- Inside a lens barrel, turns the six blades of the iris together. Datum: its rear face.
- Barrel: 26.5 mm bore with a shoulder at the datum, open inside 25.2 mm. A fixed end face stands 15.15 mm ahead.
- Blades: one 0.95 mm pin each, 60 degrees apart, swinging on a 13.2 mm arm about a pivot at 11 mm radius. The pins run from 11.2 mm radius at f/3.5 to 7.8 mm at f/22. Their tips are 1.05 to 1.3 mm ahead.
- Drive: a 1.5 mm round dog on the aperture sleeve, pointing inward to 12.4 mm radius, axis 13.95 mm ahead. The sleeve turns 65.6 degrees between its own stops, from f/3.5 to 5 degrees past f/22. At mid-travel the dog is in line with a blade pivot.
- A glass cell fills the inside: 12.6 mm across at 0.9 mm ahead, 20 mm at 4.35 mm, 24.6 mm at 15.15 mm.
- The light opening is 8.2 mm.
- f/16 and f/22 at least 10 degrees apart; the blades must never act as the end stop.
- Runs dry, with light finger loads. 1,500 a year.

The dog and the blade pins are some 13 mm apart along the axis, so the ring is a cup: a thin tube with a slotted plate at the rear. It is turned in brass, which runs dry in the aluminium barrel, and blackened against reflections.

The plate is 0.7 mm thick, so every pin passes through it, and it stays 0.1 to 0.2 mm behind the cell. Its 9.4 mm opening clears the light.

Six straight slots lie tangent to the pins' circle at f/22. A pin there moves very little as the ring turns, which spreads f/16 and f/22 to 15 degrees. The slots are 1 mm wide, the smallest cutter, and leave webs of about 2 mm. They run about 0.2 mm past the pins' travel at each end, so blades never stop the ring.

The tube is 24.8 mm inside with a 0.83 mm wall. A fork 1.54 mm wide, open at the front, takes the dog, which is screwed in from outside once the ring is in the barrel. The length of 15.05 mm leaves 0.1 mm of end play.

CAD program (FreeCAD, mm):

```python
"""Drive ring."""

import FreeCAD as App
import Part
from FreeCAD import Vector
from math import acos, asin, atan2, cos, degrees, radians, sin

FIT = 0.04
EDGE = 0.2
F_STOPS = (22, 16, 11, 8, 5.6, 3.5)
FOCAL = 35
STOP_TO_PUPIL = 0.82
LIP_T = 0.5
DOUBLET_SEAT = 2.1
BLADE_ROOM_T = 0.45
FLANGE_Z = 12.8
FLANGE_T = 2.4
CELL_SEAT = 19.1
END_PLAY = 0.1
CELL_PILOT = 0.9
BLADES = 6
PIVOT_R = 11
DRIVE_ARM = complex(-7.7, 10.7)  # from pivot to driving pin, wide open
OVERRUN, HEXAGON = 5, 0.95  # degrees that the sleeve turns beyond f/22; width of a hexagon over that of a circle of its area
SLOT_W, SLOT_ENDS = 1, (-0.9, 8.3)  # the slots outrun the pins, so that the blades never stop the ring
DRIVE_D, DRIVE_BORE, DRIVE_PLATE_T, DRIVE_OPENING = 26.5, 24.8, 0.7, 9.4
DOG_D = 1.5
LINK_Z = 1.7
WAY_AT = 180
WAY_W = 2


def phase(point):
    return atan2(point.imag, point.real)


def blade_swing(stop):
    """Degrees by which a blade has swung in at this f-number. The opening goes from round to six-sided as it closes."""
    share = F_STOPS[-1] / stop
    return 2 * degrees(asin(OPEN_R * (1 - share * (HEXAGON + (1 - HEXAGON) * share)) / 2 / PIVOT_R))


def driving_pin(stop):
    swing = radians(blade_swing(stop))
    return PIVOT_R + DRIVE_ARM * complex(cos(swing), sin(swing))


def sleeve_turn(stop):
    """Degrees from the sleeve's end stop to this f-number."""
    pin = driving_pin(stop)
    return DRIVE_ANGLE - degrees(phase(pin) - acos(DRIVE_R / abs(pin)))


OPEN_R = STOP_TO_PUPIL * FOCAL / F_STOPS[-1] / 2
DRIVE_R, DRIVE_ANGLE = abs(driving_pin(F_STOPS[0])), degrees(phase(driving_pin(F_STOPS[0]))) + OVERRUN
IRIS_THROW = sleeve_turn(F_STOPS[-1])
LINK_AT = WAY_AT + IRIS_THROW / 2
PIVOT_SEAT = DOUBLET_SEAT + LIP_T
DRIVE_SEAT = PIVOT_SEAT + BLADE_ROOM_T
DRIVE_L = CELL_SEAT - CELL_PILOT - END_PLAY - DRIVE_SEAT
FLANGE_FACE = FLANGE_Z + FLANGE_T
NECK_Z = FLANGE_FACE + END_PLAY

DRIVE_RING = [
    ((DRIVE_D - FIT) / 2 - EDGE, 0),
    ((DRIVE_D - FIT) / 2, EDGE),
    ((DRIVE_D - FIT) / 2, DRIVE_L),
    (DRIVE_BORE / 2, DRIVE_L),
    (DRIVE_BORE / 2, DRIVE_PLATE_T),
    (DRIVE_OPENING / 2, DRIVE_PLATE_T),
    (DRIVE_OPENING / 2, 0),
]
FORK_W, FORK_Z = DOG_D + FIT, NECK_Z + LINK_Z - DRIVE_SEAT - WAY_W / 2

ORIGIN, AXIS = Vector(0, 0, 0), Vector(0, 0, 1)

r = SLOT_W / 2
start, end = SLOT_ENDS
outline = Part.Wire([
    Part.LineSegment(Vector(r, start, 0), Vector(r, end, 0)).toShape(),
    Part.Arc(Vector(r, end, 0), Vector(0, end + r, 0), Vector(-r, end, 0)).toShape(),
    Part.LineSegment(Vector(-r, end, 0), Vector(-r, start, 0)).toShape(),
    Part.Arc(Vector(-r, start, 0), Vector(0, start - r, 0), Vector(r, start, 0)).toShape(),
])
slot = Part.Face(outline).extrude(Vector(0, 0, DRIVE_PLATE_T)).translated(Vector(DRIVE_R, 0, 0))
slots = [slot.rotated(ORIGIN, AXIS, DRIVE_ANGLE + i * 360 / BLADES) for i in range(BLADES)]

fork = Part.makeBox(DRIVE_D, FORK_W, DRIVE_L, Vector(0, -FORK_W / 2, FORK_Z))
fork = fork.rotated(ORIGIN, AXIS, LINK_AT)

profile = Part.makePolygon([Vector(x, 0, z) for x, z in DRIVE_RING + DRIVE_RING[:1]])
ring = Part.Face(profile).revolve(ORIGIN, AXIS, 360)
for tool in slots + [fork]:
    ring = ring.cut(tool)

result = ring.removeSplitter()
Part.show(result)
```
